- Job: fill a cast window in the turning iron flange at a robot's waist, and keep the lines that rise through it off the iron.
- Datum: the waist axis. The window is 130 mm wide and centred on a radius. Its inner edge lies 192 mm out; its outer edge lies 219 mm out at the sides and bows to 228 mm in the middle. Corners R12, wall 26 mm deep, cast surface.
- Lines, all in one row 210 mm out, at these distances from the window's middle: four 19 mm bundles at +48, +24, 0 and −24; a 7 mm cable at −42; an 8 mm air hose at −54.
- The cables arrive with connectors fitted, some 40 × 32 mm.
- They turn with the flange and don't slide. Some grease and dust.
- 300 a year.

The connectors are bigger than the holes, so the lines can't be threaded through. Each hole therefore gets a 0.5 mm slit to the outer edge, and the line is laid in sideways. The outline is 1.25 mm larger than the window all round. Pressed in, the rubber grips the cast wall and nearly closes the slits, so it needs no screws.

Holes are cut at the lines' own diameters. That leaves 5 mm of rubber between the bundles and 4.5 mm between cable and hose.

NBR stands the grease. A sheet 10 mm thick sits well inside the 26 mm wall. Everything is a flat outline, so it is cut from sheet by water jet. A laser would char rubber this thick, and burning nitrile gives off poisonous fumes; a moulding tool would not pay at 300 a year.

The model, in CadQuery:

```python
"""Trunk grommet. The trunks are laid in through its slits; then it is squeezed into the waist flange's window, and keeps them off the iron."""

import cadquery as cq

TRUNKS = {"Waist": 5, "Lower arm": 5, "Forearm": 5, "Signal": 5, "Wrist": 1, "Air": 1}  # the number of cores in each
CORE_D = 7
HOSE_D = 8
BUNDLE_D = 19
TRUNK_D = {name: BUNDLE_D for name in TRUNKS} | {"Wrist": CORE_D, "Air": HOSE_D}
CABLE_NOTCH, TRUNK_ROW = (192, 230, 130), 210  # the window's inner edge from the waist axis, a figure from which its bowed outer edge is drawn, and its width; then the row of lines from the axis
TRUNK_X = dict(zip(TRUNKS, (48, 24, 0, -24, -42, -54)))  # where the trunks rise through it
TRUNK_GROMMET_T, GROMMET_SLIT, RUBBER_GRIP = 10, 0.5, 1.25  # rubber stands so far into a cast wall


def cable_window(thickness, outset):
    """A block in the shape of the waist flange's window, larger by outset all round. The origin is the waist axis, and the window lies toward -y; its outer edge bows with the flange's round rim."""
    near, far, width = CABLE_NOTCH
    return (
        cq.Workplane("XY")
        .polyline([(width / 2, -near), (-width / 2, -near), (-width / 2, 11 - far), (0, -far - 3), (width / 2, 11 - far)])
        .close()
        .offset2D(outset, "intersection")
        .extrude(thickness)
        .edges("|Z and (not <Y)")
        .fillet(12 + outset)
        .edges("|Z and <Y")
        .fillet(200 + outset)
    )


near, far, _ = CABLE_NOTCH
grommet = cable_window(TRUNK_GROMMET_T, RUBBER_GRIP)
for name, d in TRUNK_D.items():
    trunk = cq.Workplane("XY", origin=(TRUNK_X[name], -TRUNK_ROW, 0))
    hole = trunk.circle(d / 2).extrude(TRUNK_GROMMET_T)
    slit = trunk.center(0, -(far - near) / 2).rect(GROMMET_SLIT, far - near).extrude(TRUNK_GROMMET_T)
    grommet = grommet.cut(hole).cut(slit)

result = grommet
```
